This part carries one of a robot's two spinning mop cloths. The owner pulls it off by hand to wash the cloth.

Datum: the cloth's upper face; heights go up from it.
- Cloth: 130 mm across, with a 30 mm hole, held by hook and loop. It should meet skirting boards with a soft edge.
- Drive: a hexagonal socket, 7.15 mm across flats at its mouth and tapering by 0.55° a side, open at 3.3 mm and ending at a magnet at 15.2 mm. The magnet needs steel to pull on: a countersunk screw, 2.9 × 9.5 mm, head 5.5 mm.
- Free height above the datum: 5 mm, but only 3.3 mm within 10 mm of the axis, the drive's stem excepted.
- Torque 0.2 N m, 0.6 N m in a jam, at 180 rpm; about 2 N of floor pressure.
- Water drips on it from above, 21 to 45 mm from the axis, and must reach the cloth.
- 80,000 a year.

The disc is 124 mm across, so the cloth stands out 3 mm all round and touches the wall first. ABS is stiff enough, stands water and is moulded in one piece.

The plate is 2 mm thick. A rim and six ribs, 1.1 mm high, stiffen it and bring it to 3.1 mm, under the drive's 3.3 mm.

At 180 rpm water is flung outward with about 1 g at 30 mm. Two rings of twelve 5 mm holes, at radii of 38 and 57.5 mm, let it down to the cloth, and the rim keeps the rest from flying off.

A hexagonal stem, 7 mm across flats, rises to 15.2 mm and takes the torque. In a jam it twists with 5.3 × 600 / 7³ = 9 MPa. It tapers by 0.55° a side, so it leaves the socket without sticking. The screw sits flush in its end, where the magnet holds it, and its pilot hole stops at the plate, which stays closed towards the cloth.

The model, in build123d:

```python
"""Pad disc. Here z = 0 is the underside of the 4 mm cloth, so the brief's datum, the cloth's upper face, lies at z = 4."""

import math
from build123d import *

THIN = 2
DRAFT = 1.0
PILOT = 2.3
PAD_D = 130
CLOTH_T = 4
DRAIN_R = (38, 57.5)
DRAIN_D = 5
DRAINS = 12
DISC_TOP = 7.1
STEM_FLATS = 7
STEM_TOP = 19.2


def sin(degrees):
    return math.sin(math.radians(degrees))


def cos(degrees):
    return math.cos(math.radians(degrees))


def polar(radius, degrees, centre=(0, 0)):
    return centre[0] + radius * cos(degrees), centre[1] + radius * sin(degrees)


def outline(*corners, r=0):
    """A polygon; a third number at a corner is its own radius."""
    with BuildSketch() as sketch:
        Polygon(*[c[:2] for c in corners], align=None)
        for c in corners:
            if radius := c[2] if len(c) > 2 else r:
                fillet(sketch.vertices().sort_by_distance((*c[:2], 0))[0], radius)
    return sketch.face()


def oblong(x0, x1, y0, y1, r=0):
    return outline((x0, y0), (x1, y0), (x1, y1), (x0, y1), r=r)


def disc(d, at=(0, 0)):
    with BuildSketch() as sketch:
        with Locations(at):
            Circle(d / 2)
    return sketch.face()


def hexagon(flats):
    return outline(*[polar(flats / 2 / cos(30), a) for a in range(0, 360, 60)])


def drawn(face, z0, z1, draft=DRAFT):
    """The sketch at z0, drawn to z1 and leaning in by the draft."""
    body = Solid.extrude(face.moved(Pos(0, 0, z0)), (0, 0, z1 - z0))
    if draft:
        body = body.draft([f for f in body.faces() if abs(f.normal_at().Z) < 0.01], Plane((0, 0, z0), z_dir=(0, 0, z1 - z0)), draft)
    return body


def turned(*profile, at=(0, 0), sweep=360, start=0):
    """A profile (r, z) revolved about the upright axis through at."""
    return Solid.revolve(Plane.XZ * outline(*profile), sweep, Axis.Z).moved(Location((*at, 0), (0, 0, start)))


def pad(face, z0, z1, draft=DRAFT):
    add(drawn(face, z0, z1, draft))


def cut(*bodies):
    add(list(bodies), mode=Mode.SUBTRACT)


def bosses(places, d, z0, z1, draft=DRAFT):
    add([drawn(disc(d, tuple(at[:2])), z0, z1, draft) for at in places])


def holes(places, d, z0, z1, draft=0):
    cut(*[drawn(disc(d, tuple(at[:2])), z0, z1, draft) for at in places])


def pilots(places, d, z0, z1):
    """Holes for thread-forming screws, from their mouths at z0."""
    holes(places, d, z0, z1, 0.55)


ORIGIN = [(0, 0)]
KEEPER = (2.9, 9.5, 5.5, 1.5)  # ISO 7050: thread, length, and the head's width and height

top = CLOTH_T + THIN
d, _, head, height = KEEPER
with BuildPart() as part:
    bosses(ORIGIN, PAD_D - 6, CLOTH_T, DISC_TOP)
    holes(ORIGIN, PAD_D - 9, DISC_TOP, top)
    add([drawn(oblong(3, PAD_D / 2 - 4, -0.6, 0.6), top, DISC_TOP, 0).moved(Rot(0, 0, a)) for a in range(0, 360, 60)])
    pad(hexagon(STEM_FLATS), top, STEM_TOP, 0.55)
    pilots(ORIGIN, PILOT, STEM_TOP, top)
    cut(turned((0, STEM_TOP), (head / 2, STEM_TOP), (d / 2, STEM_TOP - height), (0, STEM_TOP - height)))
    holes([polar(r, (k + 0.5) * 360 / DRAINS) for r in DRAIN_R for k in range(DRAINS)], DRAIN_D, CLOTH_T, top)  # they let the water through to the cloth

result = part.part
```
